Nine door sensors sit in the roof rails of our cabinet, and their cables need something to be tied to all the way round. Design that support; 12 a year.

Datum: the cabinet's front left corner, x across (1,398 mm), y toward the back, z = 0 at the rails' common underside. The steel rails are 50 mm wide:

- a front rail along y = 0 to 50
- a cross rail at y = 1,086 to 1,136
- side rails along both long sides, back to y = 2,232

Sensors sit at x = 549 and 849 in the front rail, and in the side rails between y = 418 and 1,834. Their plugs end 102 mm in from the cabinet's outer faces, and the 4.8 mm cables need a bend radius of 38 mm.

The loom weighs about 0.1 kg/m. Keep the middle of the cabinet open from above, as vessels are serviced there. The cabinet stands indoors.

The loom passes the sensors along one side, across the front and back along the other side, so the support follows it as one long U. An 8 mm round rod is enough: ties grip it wherever it hangs clear of a rail, and it has no edges to chafe a cable.

The sides run at x = 150 and 1,248. That leaves 44 mm between the plugs' ends and the rod, enough for a cable to turn. The front run lies at y = 150, which leaves the same 44 mm. Under the middle of the front rail it would touch that rail for about 1 m, so no tie would pass round it there and the two front sensors' cables couldn't be tied. Two straight 8 mm rods are welded to it at x = 200 and 1,198; they run forward to y = 25 and are welded under the front rail. At y = 2,107, behind the last sensor, both ends turn outward and finish under the side rails.

The U touches the undersides of the cross and side rails, and the two short rods touch that of the front rail. They are welded there, so the support needs no brackets. Its longest straight span is the 998 mm between the two short rods. With the loom it carries 0.0049 N/mm and sags 5 x 0.0049 x 998⁴ / (384 x 210,000 x 201) = 1.5 mm.

It is S235, which welds to the frame and is powder-coated. Its 5.4 m come from one 6 m bar: 5.2 m for the U, with four bends of 40 mm radius, and 0.12 m for each short rod.

CAD program (CadQuery, mm):

```python
"""Lacing bar. Welded under the roof's rails; the door sensors' loom is tied to it

Here z = 0 is the rod's axis, 4 mm below the rails' underside; x and y are the cabinet's.
"""

import cadquery as cq

WIDTH, LENGTH = 1398, 2282
TUBE = 50
MID_Y = 1111
POST_XS, POST_YS = (TUBE / 2, WIDTH - TUBE / 2), (TUBE / 2, MID_Y, LENGTH - TUBE / 2)
LACING_D, LACING_INSET, LACING_BEND = 8, 150, 40
SHORT_ROD_X = 200
SHORT_ROD_L = LACING_INSET - LACING_D / 2 + 1 - POST_YS[0]  # its end sinks 1 mm into the front run, for the weld

LACING_START = (POST_XS[0], POST_YS[2] - LACING_INSET)

course = (
    cq.Workplane("XY")
    .moveTo(*LACING_START)
    .hLineTo(LACING_INSET - LACING_BEND)
    .tangentArcPoint((LACING_BEND, -LACING_BEND))
    .vLineTo(LACING_INSET + LACING_BEND)
    .tangentArcPoint((LACING_BEND, -LACING_BEND))
    .hLineTo(WIDTH - LACING_INSET - LACING_BEND)
    .tangentArcPoint((LACING_BEND, LACING_BEND))
    .vLineTo(LACING_START[1] - LACING_BEND)
    .tangentArcPoint((LACING_BEND, LACING_BEND))
    .hLineTo(POST_XS[1])
)

# They join the front run to the front rail, and keep it clear of the rail for the ties
short_rods = (
    cq.Workplane("XZ", origin=(0, POST_YS[0], 0))
    .pushPoints([(SHORT_ROD_X, 0), (WIDTH - SHORT_ROD_X, 0)])
    .circle(LACING_D / 2)
    .extrude(-SHORT_ROD_L)
)

result = cq.Workplane("YZ", origin=(*LACING_START, 0)).circle(LACING_D / 2).sweep(course).union(short_rods)
```
